- Holds a drone's camera (200 g) on its tilt axis and joins it to the roll motor behind.
- Datum: the camera's centre; tilt axis x, roll axis y, rearward.
- Camera: 31.5 mm in radius about x, turning 50° up and 120° down. Its lens ring reaches 35 mm; at 120° down the ring's rearmost edge lies 12 mm below the roll axis.
- Tilt motor, 22 across: its face at x +34.5, centring spigot 9 mm, two M1.6 screws at y ±7.
- Opposite side: a 5 mm stub shaft pressed in on the axis (5.02 mm across there), inner face x −34.5; a 2 mm stop pin at y 12.5; a 3 mm lead grommet at y 7.
- Roll motor: its 25 mm rotor ends at y +36, centred by its rim; three M2 screws at radius 8; leads come through the middle in a 6 mm grommet.
- Roll stop: a fixed 3 mm pin along y, 15.2 mm above the roll axis, reaches forward to y +33. It meets the yoke's upper edge at about 40° of roll either way.
- A cover on each arm: two M1.6 screws at z ±6.8, seat at x ±37.2.
- 6 N at 3 g. It must not flex or hum, since that shows in the picture. 20,000 a year.

Stiffness matters more than strength here, and the motors must sit true to each other. Plastic would flex more, and milling from solid costs too much at 20,000 a year, so I cast it in aluminium A380 and machine only what must be true.

It is a U with arms 2.7 mm thick and a 3 mm back. The back's inner face is at y 33, which clears the turning camera by 1.5 mm. The band is 20 mm high at the back, so the lens ring passes below it, and narrows to 17.6 mm at round tips. The arms' inner faces lean 0.6° for the die.

The seats inside the arms are cast with 0.4 mm to spare and milled. So are four lugs on the back, which are bored to 25.03 mm to centre the rotor's rim over 1.2 mm. The rotor's end sits on the back between them. Cast at its finished y 36, with nothing to spare, that seat would stay as cast and could set the roll motor askew. So the casting has a round pad there, 25 mm across but cut off just inside the band's edges, and 0.4 mm high, which is milled down to y 36 when the lugs are bored. A 9 mm hole takes the tilt motor's spigot.

The other holes are drilled in a jig. The stub shaft's and the stop pin's are then reamed, since a drill alone can't hold a press fit of 0.02 mm. The stop pin's is 0.02 mm under size, for a press fit. The roll screws are countersunk, so their heads don't stand up toward the camera.

The model, in build123d:

```python
"""Yoke."""

import math
from functools import cache
from build123d import *

CUT = Mode.SUBTRACT
KEEP = Mode.INTERSECT
TILT_LEAD = 7
TILT_STOP_R = 12.5
TILT_PIN = (2, 10)
PIN_PRESS = 0.02
BIG_MOTOR = (25, 13.5, 7, 2.7, 2, 3, 9.5, 8)
SMALL_MOTOR = (22, 8.5, 3, 2, 1.6, 2, 7, 4.2)
SPIGOTS = {BIG_MOTOR: 14, SMALL_MOTOR: 9}
RIM_GRIP = 1.2
MOTOR_FIT = 0.03
YOKE_IN, YOKE_OUT, YOKE_BACK, YOKE_T, YOKE_HALF, YOKE_TIP = 34.5, 37.2, 36, 3, 10, 8.8
YOKE_SEAT_END = 13
CAP_SCREW_Z = 6.8
IDLER_BEARING = (5, 13, 4)  # 695
STOCK = 0.4  # left on the die castings' seats


def sin(a):
    return math.sin(math.radians(a))


def cos(a):
    return math.cos(math.radians(a))


def tan(a):
    return math.tan(math.radians(a))


def polar(angle, u, v=0):
    """The place u out along that bearing and v to the left of it."""
    return u * cos(angle) - v * sin(angle), u * sin(angle) + v * cos(angle)


def oblong(x0, x1, y0, y1):
    return [(x0, y0), (x1, y0), (x1, y1), (x0, y1)]


def mirrored(half):
    """A whole outline from its right half."""
    return [*half, *[(-x, y) for x, y in reversed(half) if x]]


ALONG_X = Plane.YZ  # sketch (y, z), height x
ALONG_Y = Plane.XZ  # sketch (x, z), height -y


def outline(points, r=0):
    """A flat face through the points, with corners of radius r."""
    turn = sum(a[0] * b[1] - b[0] * a[1] for a, b in zip(points, [*points[1:], points[0]]))
    face = Face(Wire.make_polygon(points if turn > 0 else points[::-1]))
    return face.fillet_2d(r, face.vertices()) if r else face


def disc(d, z=0, at=(0, 0), on=Plane.XY):
    return on * Pos(*at, z) * Face(Wire.make_circle(d / 2))


def prism(shape, z0, z1, draft=0, r=0, on=Plane.XY):
    """An outline drawn at height z0 and extruded to z1; a positive draft narrows it on the way."""
    face = Pos(0, 0, z0) * (shape if isinstance(shape, Face) else outline(shape, r))
    if not draft:
        return on * Solid.extrude(face, (0, 0, z1 - z0))
    far = face.outer_wire().offset_2d(-abs(z1 - z0) * tan(draft), kind=Kind.INTERSECTION)
    return on * Solid.make_loft([face.outer_wire(), Pos(0, 0, z1 - z0) * far], ruled=True)


def peg(at, d, z0, z1, draft=0, on=Plane.XY):
    """A round boss or hole, d across at height z0; a positive draft narrows it toward z1."""
    far = d - 2 * abs(z1 - z0) * tan(draft)
    (low, d0), (high, d1) = sorted([(z0, d), (z1, far)])
    base = Plane((*at, low))
    return on * (Solid.make_cone(d0 / 2, d1 / 2, high - low, base) if draft else Solid.make_cylinder(d / 2, high - low, base))


def block(x0, x1, y0, y1, z0, z1):
    return prism(oblong(x0, x1, y0, y1), z0, z1)


def section(profile, on=Plane.XY):
    """Half a round piece, from points of (radius, height); a point given in a list is the middle of an arc."""
    spots = [Vector(p[0], 0, p[1]) for p in profile]
    edges = []
    for k, p in enumerate(profile):
        after = (k + 1) % len(profile)
        if isinstance(p, list):
            edges.append(Edge.make_three_point_arc(spots[k - 1], spots[k], spots[after]))
        elif not isinstance(profile[after], list):
            edges.append(Edge.make_line(spots[k], spots[after]))
    return on * Face(Wire(edges))


def turned(profile, on=Plane.XY):
    return on * Solid.revolve(section(profile), 360, Axis.Z)


def facing(at, way):
    """The place of a screw or pin at a point, with its head toward that way."""
    return Location(Plane(at, z_dir=way))


def motor_screws(motor, radius):
    return [polar(90 + 360 * k / motor[5], radius) for k in range(motor[5])]


def sink(at, way):
    """A countersunk hole for an M2 screw of ISO 10642."""
    return facing(at, way) * turned([(0, 1.1), (3.4, 1.1), (1.1, -1.2), (1.1, -6), (0, -6)])


RIM_SEAT = BIG_MOTOR[0] + MOTOR_FIT


def yoke_plan(inner):
    """The yoke's outer or inner face as seen from above, filled."""
    x, back = (YOKE_IN - STOCK, YOKE_BACK - YOKE_T) if inner else (YOKE_OUT, YOKE_BACK)
    lean = tan(0.6 if inner else -0.6)  # the arms thin toward their tips
    face = outline(mirrored([(x + 24 * lean, -24), (x - 14 * lean, 14 - inner), (20 - 1.3 * inner, back)]))
    return prism(face.fillet_2d(11 - 2.8 * inner, [v for v in face.vertices() if v.Y > 0]), -30, 30)


def yoke_lugs():
    """Four lugs on the yoke's back, bored to the roll rotor's rim."""
    lug = oblong(BIG_MOTOR[0] / 2 - STOCK, BIG_MOTOR[0] / 2 + 1.6, -1.5, 1.5)
    return [prism([polar(a, *p) for p in lug], -YOKE_BACK - RIM_GRIP, 0.5 - YOKE_BACK, -2, on=ALONG_Y) for a in (33, 147, 213, 327)]


def yoke_pad():
    """The stock on the roll rotor's seat, between the lugs; its flats lie just inside the band's edges, so that it draws from the die."""
    ends, flats = (0.5 - YOKE_BACK, -YOKE_BACK - STOCK), oblong(-15, 15, 0.1 - YOKE_HALF, YOKE_HALF - 0.1)
    return peg((0, 0), BIG_MOTOR[0], *ends, 2, ALONG_Y) & prism(flats, *ends, 2, on=ALONG_Y)


@cache
def yoke_casting():
    with BuildPart() as yoke:
        with BuildSketch(Plane.YZ):
            with BuildLine():
                Polyline((0, YOKE_TIP), (YOKE_BACK + 1, YOKE_HALF), (YOKE_BACK + 1, -YOKE_HALF), (0, -YOKE_TIP))
                ThreePointArc((0, YOKE_TIP), (-YOKE_TIP, 0), (0, -YOKE_TIP))
            make_face()
        extrude(amount=45, both=True)
        add(yoke_plan(False), mode=KEEP)
        add(yoke_plan(True), mode=CUT)
        add(yoke_lugs())
        add(yoke_pad())
    return yoke.part


def yoke_holes():
    """Holes through the yoke's arms: side, y, z, diameter."""
    return [*[(s, 0, z, 1.6) for s in (1, -1) for z in (CAP_SCREW_Z, -CAP_SCREW_Z)], *[(1, y, 0, 1.8) for y in (SMALL_MOTOR[6], -SMALL_MOTOR[6])],
            (1, 0, 0, SPIGOTS[SMALL_MOTOR]), (-1, TILT_LEAD, 0, 3), (-1, 0, 0, IDLER_BEARING[0]),
            (-1, TILT_STOP_R, 0, TILT_PIN[0] - PIN_PRESS)]


@cache
def make_yoke():
    with BuildPart() as yoke:
        add(yoke_casting())
        add(block(-YOKE_IN, YOKE_IN, -20, YOKE_SEAT_END, -20, 20), mode=CUT)  # seats of the tilt motor and the idler
        extrude(disc(RIM_SEAT, -YOKE_BACK, on=ALONG_Y), -2 * RIM_GRIP, mode=CUT)  # bores the lugs and mills the pad away, down to the roll rotor's seat
        add([peg((y, z), d, s * 30, s * 40, on=ALONG_X) for s, y, z, d in yoke_holes()], mode=CUT)
        add([sink((z, YOKE_BACK - YOKE_T, x), (0, -1, 0)) for x, z in motor_screws(BIG_MOTOR, BIG_MOTOR[7])] + [peg((0, 0), 6, -40, -30, on=ALONG_Y)],
            mode=CUT)
    return yoke.part


result = make_yoke()
```
